- Covers the top and both sides of a tester's head, over belt, motors and mains wiring. Service staff lift it straight off.
- Datum: centre line (x), front edge of the frame (y), underside of the head plate (z).
- Meets a front panel at y 82 and a back plate ending at y 555; flush with the front panel at 512 mm wide and 152 mm high.
- Head plate: 509 mm wide, with M3 threads in its edges at y 120, 320 and 520, z 5.
- Tallest part inside: 150 mm.
- Eight 17 mm spindles turn through the top at x ±70 and ±210, y 100 and 240; each carries a 25 mm collar just above it.
- Left side: mains inlet, 32 × 52 mm, at y 505, z 90, its front at x −254, which stays behind; 16 mm stop button at y 400, z 35.
- Conductive parts need an M4 earth stud.
- Splashes, acid vapour. 500 a year.

A cover over mains wiring should not burn, and at 500 a year it should not need a large mould. Sheet metal suits both: 1.5 mm 5052 aluminium, laser cut, bent twice to a U and powder coated. It weighs about 1.5 kg, so one person lifts it off.

The roof's inside is at 150.5 mm, just over the tallest part. The outer bends have a 5 mm radius, and the sides end 2 mm below the head plate to cover its edge.

Eight 27 mm holes clear the turning collars by 1 mm all round and let the hood rise over them. A 33 × 53 mm window opens onto the inlet, which stays on the head and ends 0.5 mm inside the sheet, so the hood lifts past it once the cord is out. The left side also has a 16.3 mm hole for the stop button, and the right side one for the earth stud. Three 4 mm holes on each side take the M3 screws. The cut edges are brushed by hand before coating.

Left open, the 1 mm ring round each collar and the 0.6 mm joint with the front panel would let liquid on the flat roof run in over belt and wiring. So each hole has a plastic ring round it, 27 mm inside, 33 mm outside and 3 mm high, glued on with epoxy after coating. It is of rigid PVC, which stands acid vapour and does not go on burning. A rim pulled up from the sheet itself would bulge the front edge, only 3.9 mm from the front holes.

The rest is asked of the neighbours' designers, and without it splashes still get in. Each collar needs a push-on rubber skirt, 40 mm across and 36 mm inside its lip, which hangs over the ring to 1 mm above the roof; the skirts are pulled off before the hood. The front panel's rear edge needs soft closed-cell foam tape, 1 mm thick, along the top and down both sides. To spare the tape, the hood is lowered 0.5 mm behind its place, which the gap round the collars allows, then pushed forward to squeeze the tape to 0.6 mm, and screwed down.

The model, in CadQuery:

```python
"""Hood. Lifts off over the shafts and their collars, once the collars' skirts are off and the cord is out of the inlet, which stays behind on its bracket."""

import cadquery as cq

PITCH, FRONT_ROW = 140, 100
REAR_ROW = FRONT_ROW + PITCH
COLUMNS = [PITCH * (k - 1.5) for k in range(4)]
CENTRES = [(x, y) for y in (FRONT_ROW, REAR_ROW) for x in COLUMNS]
HEAD_T = 10
SHELL_W, SHELL_TOP, SHELL_SKIRT, SHELL_R = 512, 152, 2, 5
SEAM_Y = 82
BACK_Y = 552
HOOD_T = 1.5
BACK_T = 3
HOOD_SCREWS_Y = (120, 320, 520)
INLET_AT = (505, 90)
INLET_WINDOW = (33, 53)
STOP_BUTTON_AT = (400, 35)
STOP_BUTTON_D = 16
DRIVE_COLLAR_D = 25
SPLASH_RING_D, SPLASH_RING_H = 33, 3  # plastic rings, glued round the collars' holes; the model joins them to the sheet
HOOD_EARTH = (330, 110)

_ROOF = SHELL_TOP - HOOD_T
HOOD_YS = (SEAM_Y + 0.6, BACK_Y + BACK_T)

hood = (
    cq.Workplane("XY", origin=(0, HOOD_YS[0], -SHELL_SKIRT))
    .box(SHELL_W, HOOD_YS[1] - HOOD_YS[0], SHELL_TOP + SHELL_SKIRT, centered=(True, False, False))
    .edges("|Y and >Z")
    .fillet(SHELL_R)
    .faces("<Z or <Y or >Y")
    .shell(-HOOD_T)
)

splash_rings = (
    cq.Workplane("XY", origin=(0, 0, SHELL_TOP))
    .pushPoints(CENTRES)
    .circle(SPLASH_RING_D / 2)
    .extrude(SPLASH_RING_H)
)
collar_holes = (
    cq.Workplane("XY", origin=(0, 0, _ROOF))
    .pushPoints(CENTRES)
    .circle((DRIVE_COLLAR_D + 2) / 2)
    .extrude(HOOD_T + SPLASH_RING_H)
)
hood = hood.union(splash_rings).cut(collar_holes)

screw_holes = (
    cq.Workplane("YZ")
    .pushPoints([(y, HEAD_T / 2) for y in HOOD_SCREWS_Y])
    .circle(4 / 2)
    .extrude(SHELL_W, both=True)
)
inlet_window = (
    cq.Workplane("YZ")
    .center(*INLET_AT)
    .rect(*INLET_WINDOW)
    .extrude(-SHELL_W)
    .edges("|X")
    .fillet(2)
)
stop_button_hole = cq.Workplane("YZ").center(*STOP_BUTTON_AT).circle((STOP_BUTTON_D + 0.3) / 2).extrude(-SHELL_W)
stud_hole = cq.Workplane("YZ").center(*HOOD_EARTH).circle(4 / 2).extrude(SHELL_W)

result = hood.cut(screw_holes).cut(inlet_window).cut(stop_button_hole).cut(stud_hole)
```
